The last wheel of a toy's clockwork knocks a rocking anchor to and fro, and that limits the walking speed. Design this wheel.

Heights are z, along the shafts.

- It is driven by a wheel of 24 teeth, module 0.3, 20 degrees, 4.8 mm away, with teeth from z -6.3 to -5.3. It must turn three times as fast. The driving wheel's teeth are shifted inward by 0.3 module, to a tip diameter of 7.71 mm.
- The anchor's axis is 4.1 mm away. Its two nibs lie 2.5 mm from your axis, 63 degrees apart, from z -5.1 to -3.3. One must be free while the other is pushed.
- The main gear sweeps over part of the wheel above z -3.3.
- Bearings are 1.28 mm holes: a floor 1.4 mm thick with its face at z -6.9, and a plate from 0.3 to 1.5 with a funnel 0.4 deep, fitted blind.

Speed is up to 1,200 rpm and torque up to 0.45 N mm, with constant small knocks. Greased. 50,000 pieces a year, as cheap as possible.

Three times the speed of a 24-tooth wheel means a pinion of 8. Pinion, star and pivots are one acetal moulding: cheap, light, so that it picks up speed quickly between knocks, and tough enough for them.

The nibs are 63 degrees apart. With eight star teeth the pitch is 45 degrees, so they span about a tooth and a half: when one nib meets a tooth, the other faces a gap. The teeth reach 2.9 mm, 0.4 past the nibs' circle, with gaps down to 1.6 mm so that a nib can dip in. They are symmetrical wedges with a land of 0.15 mm at the tip, which moulds more surely than a sharp point.

The star is 1 mm thick, from z -4.8 to -3.8, within the nibs' height and 0.5 mm below the main gear. The pinion fills the space under it down to -6.75, which leaves 0.15 mm above the floor. The pivots are 1.2 mm and pointed, and a conical upper shoulder suits the funnel.

CAD program (build123d, mm):

```python
"""Escape wheel."""

from math import acos, cos, degrees, pi, radians, sin, tan
from build123d import *

def polar(radius, angle, centre=(0, 0)):
    return (centre[0] + radius * cos(radians(angle)), centre[1] + radius * sin(radians(angle)))


DRAFT = 0.6
END_PLAY = 0.15  # at each end of a shaft
LEAD_IN = 0.3
MODULE, PRESSURE_ANGLE, SHIFT, BACKLASH = 0.3, 20.0, 0.3, 0.07
PINION_ADDENDUM, WHEEL_ADDENDUM, DEDENDUM = 0.9, 1.15, 1.35  # in modules
CAM_TEETH = 32
MID_PINION = 8
MID_TEETH = 24
ESCAPE_PINION = 8
MID_WAY = 130.0
ESCAPE_WAY = 90.0
PALLET_WAY = 114.0
CASE_HALF = 8.3
CASE_FLOOR = 1.4
PARTITION_T = 1.2
FLOOR = CASE_HALF - CASE_FLOOR  # inner face of each half's floor
SPRING_ROOM = 5.4
SPRING_RIM = FLOOR - SPRING_ROOM
GEAR_RIM = SPRING_RIM - PARTITION_T
SHOULDERS = (-FLOOR + END_PLAY, GEAR_RIM - END_PLAY)  # between which the gears run
WHEEL_T, LAYER_GAP = 1.0, 0.5
MID_WHEEL_Z = -6.3
CAM_WHEEL_Z = MID_WHEEL_Z + WHEEL_T + LAYER_GAP
PIVOT_D, PIVOT_L, ARBOR_D = 1.2, 1.4, 1.7
PIVOT_TIP = SPRING_RIM + LEAD_IN
FUNNEL = 0.4  # in the partition, gathers the tip of each pivot
STAR_TEETH, STAR_TIP_R, STAR_ROOT_R, STAR_LAND = 8, 2.9, 1.6, 0.15
CAM_TURN = -120.0


def mesh_turn(turn, teeth, way, mate_teeth):
    """The turn of a gear that lies in the direction way from one that is turned by turn."""
    return (way + 180 + 180 / mate_teeth + (way - turn) * teeth / mate_teeth) % (360 / mate_teeth)


MID_TURN = mesh_turn(CAM_TURN, CAM_TEETH, MID_WAY, MID_PINION)
ESCAPE_TURN = mesh_turn(MID_TURN, MID_TEETH, ESCAPE_WAY, ESCAPE_PINION)


def level(z):
    return Plane.XY.offset(z)


def involute(angle):
    return tan(angle) - angle


def gear_sketch(teeth, shift):
    """An involute spur gear with a tooth on +X. Pinions are shifted outward, wheels inward."""
    pressure = radians(PRESSURE_ANGLE)
    pitch, addendum = MODULE * teeth / 2, PINION_ADDENDUM if shift > 0 else WHEEL_ADDENDUM
    base, root, tip = pitch * cos(pressure), pitch + MODULE * (shift - DEDENDUM), pitch + MODULE * (shift + addendum)
    thickness = MODULE * (pi / 2 + 2 * shift * tan(pressure)) - BACKLASH / 2
    start = max(base, root)
    radii = (start, start + 0.4 * (tip - start), tip)
    halves = [degrees(thickness / (2 * pitch) + involute(pressure) - involute(acos(base / r))) for r in radii]
    with BuildSketch() as tooth:
        with BuildLine():
            for side in (-1, 1):
                flank = [polar(r, side * half) for r, half in zip(radii, halves)]
                Line((0, 0), flank[0])
                ThreePointArc(*flank)
            Line(polar(tip, -halves[-1]), polar(tip, halves[-1]))
        make_face()
    with BuildSketch() as gear:
        Circle(root)
        with PolarLocations(0, teeth):
            add(tooth.sketch)
    return gear.sketch


def toothed(teeth, shift, z0, z1):
    """Adds a ring of teeth between two levels."""
    extrude(level(z0) * gear_sketch(teeth, shift), amount=z1 - z0, dir=(0, 0, 1))


def turned(*outline, mode=Mode.ADD):
    """Adds a round body about Z from its outline of (radius, z)."""
    with BuildSketch(Plane.XZ) as half:
        Polygon((0, outline[0][1]), *outline, (0, outline[-1][1]), align=None)
    revolve(half.sketch, Axis.Z, mode=mode)


def drafted(radius, length):
    """The radius at the far end of a drafted shank."""
    return radius - abs(length) * tan(radians(DRAFT))


def arbor(parting):
    """The shaft of a small wheel: thickest at the mould's parting, with a pointed pivot at each end. Its upper shoulder is a cone, under the partition's funnel."""
    low, high = SHOULDERS
    pivot, top = PIVOT_D / 2, drafted(ARBOR_D / 2, high - parting)
    neck = high + FUNNEL
    turned((pivot - LEAD_IN / 2, low - PIVOT_L), (pivot, low - PIVOT_L + LEAD_IN), (pivot, low), (drafted(ARBOR_D / 2, parting - low), low), (ARBOR_D / 2, parting),
           (top, neck - top + pivot), (pivot, neck), (pivot, SPRING_RIM), (pivot - LEAD_IN, PIVOT_TIP))


step = 360 / STAR_TEETH
tip, root = degrees(STAR_LAND / 2 / STAR_TIP_R), degrees(STAR_LAND / 2 / STAR_ROOT_R)
tooth = [(STAR_TIP_R, -tip), (STAR_TIP_R, tip), (STAR_ROOT_R, step / 2 - root), (STAR_ROOT_R, step / 2 + root)]
with BuildPart() as wheel:
    arbor(CAM_WHEEL_Z + WHEEL_T)
    toothed(ESCAPE_PINION, SHIFT, SHOULDERS[0], CAM_WHEEL_Z)
    with BuildSketch(level(CAM_WHEEL_Z)):
        Polygon(*[polar(r, PALLET_WAY - ESCAPE_TURN + k * step + a) for k in range(STAR_TEETH) for r, a in tooth], align=None)
    extrude(amount=WHEEL_T)

result = wheel.part
```
